Needed: the left side rail of a router frame, from which the user's work bed hangs. 120 a year. Datum: mid-length, underside, outer face.

- It rests on two cross members 334 mm either way, each with a vertical M6 screw 24 mm in from the outer face.
- The bed's M6 studs hang on the same line at 30 mm pitch, over at least 540 mm.
- An indicator lamp, 12 mm across and 9 mm deep, sticks to an upright surface facing inward, 231 mm toward the rear and 30.5 mm up. Its 2.5 mm lead goes straight down from it, 13 mm in, through a grommet for a 5 mm hole.
- Worst load: 150 N down at mid-length.
- Room: 355 mm either way and 50 mm inward. Higher than 13 mm, a carriage passes 15 mm in from the outer face. Moving blocks pass 3 mm outside it.
- Indoors, chips and dust.

The bed needs a level ledge and the lamp an upright face, and together they make an angle. A 40 x 40 x 5 section has a second moment of about 55,000 mm⁴, so 150 N in the middle of the 668 mm span bends it about 0.25 mm while the bed's studs keep it from leaning sideways. A flat bar 40 x 5 would be 130 times softer.

The lamp's top edge is 36.5 mm up, which the 40 mm web covers. With a 5 mm web the lamp reaches 14 mm in, just clear of the carriage at 15.

I saw stock 6063 angle to 700 mm and mill the holes: 21 for studs at 30 mm pitch, two for the frame screws, all 6.6 mm, and a 5 mm hole for the lamp's grommet. The free corners at the ends are rounded to 4 mm, so that they don't catch a hand.

CAD program (CadQuery, mm):

```python
"""Left rail. From the brief's datum, x runs to the front, y inward and z up."""

import cadquery as cq

CLEARANCE = {2: 2.4, 3: 3.4, 4: 4.5, 5: 5.5, 6: 6.6, 8: 9}
FRAME_L = 700
RAIL_SIDE, RAIL_WALL, RAIL_ROUND, RAIL_Y = 40, 5, 4, 197  # RAIL_Y: the web's outer face, from the machine's middle, like LEG_Y and LAMP_LEAD_Y
TABLE_HOLES, TABLE_PITCH, LEG_Y = 21, 30, 173
TUBE_SIDE = 32
TUBE_X = (FRAME_L - TUBE_SIDE) / 2
LAMP_X = 231
LAMP_LEAD_Y = 184
LAMP_GROMMET = (5, 3, 8)

TABLE_ROW = [(i - (TABLE_HOLES - 1) / 2) * TABLE_PITCH for i in range(TABLE_HOLES)]
LEDGE_HOLES = [(x, RAIL_Y - LEG_Y) for x in (-TUBE_X, *TABLE_ROW, TUBE_X)]
LEDGE_LEAD_HOLE = (-LAMP_X, RAIL_Y - LAMP_LEAD_Y)
RAIL_SECTION = [(0, 0), (RAIL_SIDE, 0), (RAIL_SIDE, RAIL_WALL), (RAIL_WALL, RAIL_WALL), (RAIL_WALL, RAIL_SIDE), (0, RAIL_SIDE)]

rail = (
    cq.Workplane("YZ")
    .workplane(offset=-FRAME_L / 2)
    .polyline(RAIL_SECTION)
    .close()
    .extrude(FRAME_L)
    .edges(cq.selectors.NearestToPointSelector((0, *RAIL_SECTION[3])))
    .fillet(RAIL_ROUND)
    .edges("|Y and >Z")
    .fillet(RAIL_ROUND)
    .edges("|Z and >Y")
    .fillet(RAIL_ROUND)
)

result = (
    rail.copyWorkplane(cq.Workplane("XY"))
    .pushPoints(LEDGE_HOLES)
    .circle(CLEARANCE[6] / 2)
    .cutBlind(RAIL_WALL)
    .pushPoints([LEDGE_LEAD_HOLE])
    .circle(LAMP_GROMMET[0] / 2)
    .cutBlind(RAIL_WALL)
)
```
